- Links a tilt servo to the holder of a tablet on a robot's head.
- Datum: the tilt axis at mid-width.
- Left: the servo's disc, 20 mm across, outer face 23.5 mm from the middle, with M3 threads on the axis and 7 mm above and below it.
- Right: an acetal bush of 8.08 mm outside, from 22.2 to 24.7 mm; it must stay in this part and turn on a fixed pin.
- Ahead: the holder's flat back at 33.5 mm, with screw holes for M3 at 5 mm above and below and 15 mm to each side. The screws enter from the holder's front.
- The head's front wall lies between, 23.5 mm ahead; it has upright slots, 4 mm wide, centred 24.25 mm to each side.
- Motion: 30 degrees up and down.
- Load: 2 N m from the servo's side only, and 55 N downward on the holder; holder and tablet weigh about 0.75 kg.
- 2,000 a year, used indoors.

Two narrow slots and a flat back suggest a U of thin sheet. It is cut by laser from 1.5 mm HC340LA, bent twice and zinc plated. Disc and bush holes are finished in a jig after bending, so that they line up.

The arms are 47 mm apart inside, which lays the left one flat on the servo's disc. Both are 20 mm high and end in a round about the axis, so nothing sticks out as they turn.

All the torque goes through the left arm. Across its screw holes, 1.5 x 20 mm on edge keeps a modulus of about 50 mm³, so 2 N m gives 40 MPa. The right arm only shares the weight and the push, through the bush pressed into its 8 mm hole.

The web is the weak spot. Between the left bend and the nearest screws, the torque twists it as a flat strip: 3 x 2000 / (20 x 1.5 x 1.5) gives about 133 MPa in shear. DC01 may yield at 140 MPa in tension, which is 81 MPa in shear, so at the servo's full 2 N m a bracket of DC01 could stay bent. HC340LA yields at 340 MPa or more, which is about 196 MPa in shear, nearly 1.5 times the load. It still takes the bends' 1.5 mm inner radius, and at about 150 HB at most it is just soft enough for steel clinch nuts.

The front web meets the holder's back at 33.5 mm. Its sheet is too thin for a good thread, so four 4.2 mm holes take clinch nuts. The left arm has three 3.3 mm holes for the disc's screws.

CAD program (build123d, mm):

```python
"""Tilt bracket."""

import math
from build123d import *

LIGHT_T = 1.5  # HC340LA; DC01 could yield where the web twists
ARM_Y, ARM_H, ARM_L = 23.5, 20, 33.5
HORN_PCD = 14
CLINCH_D = 4.2
BUSH_D = 8
HOLDER_SCREWS = [(x, y) for x in (-5, 5) for y in (-15, 15)]


def facing(at, way):
    """A place whose z points along way."""
    return Plane(at, x_dir=(0, 1, 0) if abs(Vector(way).X) > 0.5 else (1, 0, 0), z_dir=way).location


def bent_section(points, t, plane):
    """The section of a sheet of thickness t whose middle follows points; the bends have an inner radius of t."""
    points = [Vector(*p) for p in points]
    ways = [(b - a).normalized() for a, b in zip(points, points[1:])]
    turns = list(zip(ways[:1] + ways, ways + ways[-1:]))
    mitres = [Vector(0, 0, 1).cross(a + b) * (t / 2 / (1 + a.dot(b))) for a, b in turns]
    with BuildSketch(plane) as section:
        Polygon(*[p - m for p, m in zip(points, mitres)], *[p + m for p, m in zip(points, mitres)][::-1], align=None)
        for p, m, (a, b) in list(zip(points, mitres, turns))[1:-1]:
            inside = m * math.copysign(1, a.cross(b).Z)
            fillet(vertices().sort_by_distance(p - inside)[0], 2 * t)
            fillet(vertices().sort_by_distance(p + inside)[0], t)
    return section.sketch


y, x = ARM_Y + LIGHT_T / 2, LIGHT_T / 2 - ARM_L
with BuildPart() as bracket:
    extrude(bent_section([(0, -y), (x, -y), (x, y), (0, y)], LIGHT_T, Plane.XY), amount=ARM_H / 2, both=True)
    with BuildSketch(Plane.XZ.offset(y), Plane.XZ.offset(-y)):
        Circle(ARM_H / 2)
    extrude(amount=LIGHT_T / 2, both=True)
    with Locations(*[facing((x, across, up), (1, 0, 0)) for up, across in HOLDER_SCREWS]):
        Cylinder(CLINCH_D / 2, 3, mode=Mode.SUBTRACT)
    with Locations(*[facing((0, -y, k * HORN_PCD / 2), (0, 1, 0)) for k in (-1, 0, 1)]):
        Cylinder(1.65, 3, mode=Mode.SUBTRACT)
    with Locations(facing((0, y, 0), (0, 1, 0))):
        Cylinder(BUSH_D / 2, 3, mode=Mode.SUBTRACT)

result = bracket.part
```
